The upper half of each tripod leg on our bomb disposal arm needs two parallel tubes, 70 mm apart. Each sits in a 14.2 mm socket at both ends: 28 mm deep in the leg's head, 26 mm deep in the guide below. The two blocks' faces are 465 mm apart.

A slider with 14.2 mm bores runs along the pair to set the height. To lock it, a flat bar 22 mm wide presses on each tube with up to 900 N while the slider backs it from behind.

If one leg takes the whole weight, the load and the operator's push, a tube carries 415 N along its length. It is used outdoors in rain. We need 600 a year.

The sockets set the outside at 14 mm, with 0.2 mm left for adhesive and for sliding. The length is 465 + 28 + 26 = 519 mm. That leaves the wall and the material.

Buckling doesn't decide the wall. With 1.5 mm of aluminium, the free length stands about 3.7 kN against 415 N. The clamping bar does. Taken as a ring squeezed between two lines, 900 N over 22 mm gives about 220 MPa in a 1.5 mm wall, under 6061-T6's 276. A 1 mm wall would see about 510 MPa and dent.

So it is drawn 14 x 1.5 tube, sawn square and anodised against rain and the slider's rubbing. It has no holes or threads.

The model, in CadQuery:

```python
"""Outer tube."""

import cadquery as cq

TWIN_D = 14
TWIN_WALL = 1.5
SOCKET_DEEP = 28
HEAD_END = 52
GUIDE_AT = 517
OUTER_AT = HEAD_END - SOCKET_DEEP
OUTER_L = GUIDE_AT + SOCKET_DEEP - 2 - OUTER_AT

result = (
    cq.Workplane("XY")
    .circle(TWIN_D / 2)
    .circle(TWIN_D / 2 - TWIN_WALL)
    .extrude(OUTER_L)
)
```
